Two parallel rails lead cartons into a machine. They need a sliding surface on top: one per machine, 20 a year.

The rails are 40 mm square slotted profile, 614 mm long, with centres 66 mm apart. Their tops are level and have open slots with sunken bolts. At the inner end, 2 mm beyond the rails, the cartons run onto a plastic ramp whose edge is 1.0 mm above the rail tops. A carton must never meet a step up there.

Cartons are 102 mm long across the track and weigh up to 1 kg. People push them by hand, so there should be no sharp long edges. The surface should find its own place on the rails and need no holes in them.

The step at the ramp picks the sheet. At 1.52 mm thick, the surface lies 0.5 mm above the ramp's edge, so cartons step down. A 1 mm sheet would leave no margin.

It is a shallow channel in 5052-H32, laser cut and folded twice, with the flat upward and a 23 mm skirt down each side. The rails measure 66 + 40 = 106 mm over their outer faces. The channel is 107 mm inside, so it drops over them with 1 mm of play and cannot wander sideways. It is 110 mm outside, a little more than the 102 mm carton.

The skirts turn the long cut edges down and away from hands, and stiffen the sheet. Between the rails it spans only 26 mm, which is nothing for a 1 kg carton. It has the rails' full length of 614 mm and no holes: bonding tape holds it, and the surface stays free of screw heads.

The model, in build123d:

```python
"""Infeed deck, drawn upside down: the sliding face lies on z = 0 and the skirts rise from it.
x counts from the middle of the machine, so the deck runs from 133 at the ramp to 747 at its outer end; y = 0 is midway between the rails."""

from build123d import *

RIGHT, LEFT, BACK, FRONT, UP, DOWN = (Vector(v) for v in ((1, 0, 0), (-1, 0, 0), (0, 1, 0), (0, -1, 0), (0, 0, 1), (0, 0, -1)))
PROFILE = 40
END_CAP_T = 3
FENCE_RAMP_X = (96, 131)
SHEET_T = 1.52
SKIRT = 23
INFEED_X, INFEED_GAUGE = (FENCE_RAMP_X[1] + 2, 750 - END_CAP_T), 66


def both(size):
    return (-size / 2, size / 2)


def middle(ends):
    return (ends[0] + ends[1]) / 2


def span(ends):
    return abs(ends[1] - ends[0])


def block(x, y, z, mode=Mode.ADD):
    """A box between two values of x, y and z."""
    with Locations((middle(x), middle(y), middle(z))):
        Box(span(x), span(y), span(z), mode=mode)


def folded(x, y, t, walls, radius=None):
    """Sheet on z = 0 between two values of x and y, outside sizes, with walls [(way, height)] bent up at its edges, or down to a negative height."""
    inner = radius or t
    outer = inner + t
    walls = {tuple(way): height for way, height in walls}
    has = {way: tuple(v) in walls for way, v in zip("lrfb", (LEFT, RIGHT, FRONT, BACK))}
    flat_x, flat_y = (x[0] + outer * has["l"], x[1] - outer * has["r"]), (y[0] + outer * has["f"], y[1] - outer * has["b"])
    block(flat_x, flat_y, (0, t))
    close = inner - 0.15  # a wall reaches this far past its bend, to meet the next wall
    for way, height in walls.items():
        across, outward = (0, way[0]) if way[0] else (1, way[1])
        edge, run = (flat_x, flat_y)[across][outward > 0], (flat_y, flat_x)[across]
        centre, to_base = (outer, DOWN) if height > 0 else (-inner, UP)
        start, along = (Vector(edge, run[0], centre), BACK) if across == 0 else (Vector(run[0], edge, centre), RIGHT)
        side = Plane(origin=start, x_dir=way, z_dir=Vector(way).cross(to_base))
        with BuildSketch() as bend:
            Circle(outer)
            Circle(inner, mode=Mode.SUBTRACT)
            Rectangle(outer, outer, align=(Align.MIN, Align.MIN), mode=Mode.INTERSECT)
        extrude(side * bend.sketch, amount=span(run), dir=along)
        before, after = (walls.get(tuple(v), 0) * height > 0 for v in ((FRONT, BACK), (LEFT, RIGHT))[across])
        wall = [(edge + outward * inner, edge + outward * outer), (run[0] - close * before, run[1] + close * after)]
        block(wall[across], wall[1 - across], (centre, height))


with BuildPart() as deck:
    folded(INFEED_X, both(INFEED_GAUGE + PROFILE + 2 * SHEET_T + 1), SHEET_T, [(FRONT, SKIRT), (BACK, SKIRT)])

result = deck.part
```
